An oven's control sensor and the bulb of its safety cut-out must read the temperature of a heated chamber wall from outside. Each needs a holder, open to the rear so that it can be replaced. The datum is the chamber's rear face.
- The wall is flat 304 stainless steel, at 200 °C in use and up to 250 °C in a fault. Nothing may pierce it.
- The bulb is 3 mm across and lies from 5.5 to 185.5 mm ahead of the datum.
- The sensor is 3 mm across and goes 190 mm into its holder. Its compression nut grips 7 mm of a round end 5.5 mm across.
- Insulation reaches 50 mm behind the datum.
- Both holders lie side by side, 9.5 mm either side of a line of studs with flanges 12 mm across. A spring strip lies over them, 6 mm above the wall.
- The same holder serves both: 2,000 a year.

Plain tube does the whole job here: sawn to length, laid along the wall and stitch welded to it. It is 304, like the wall, and needs no plug, since both its ends are outside the vacuum.

The tube is 5.5 x 1. Its outside suits the sensor's nut and passes under the spring strip with 0.5 mm to spare. It also clears the studs' flanges by 9.5 - 2.75 - 6 = 0.75 mm. The 3.5 mm bore lets a 3 mm sensor slide in by hand and keeps it within 0.5 mm of touching all round.

It is 250 mm long. The front 190.5 mm lies on the heated wall and covers the bulb with 5 mm to spare. The other 59.5 mm carries the opening through the insulation and leaves 9.5 mm outside, where the nut can be reached. The sensor then has 190 - 59.5 = 130.5 mm of its length beside the wall.

CAD program (CadQuery, mm):

```python
"""Sensor pocket. A tube, welded along the outside of a heated wall; its sensor slides in from the rear.

z points to the rear, from 0 at the tube's rear end; the chamber's rear face lies at z = -59.5.
"""

import cadquery as cq

POCKET_D = 5.5
POCKET_WALL = 1
POCKET_L = 250

pocket = (
    cq.Workplane("XY")
    .workplane(offset=-POCKET_L)
    .circle(POCKET_D / 2)
    .circle(POCKET_D / 2 - POCKET_WALL)
    .extrude(POCKET_L)
)

result = pocket
```
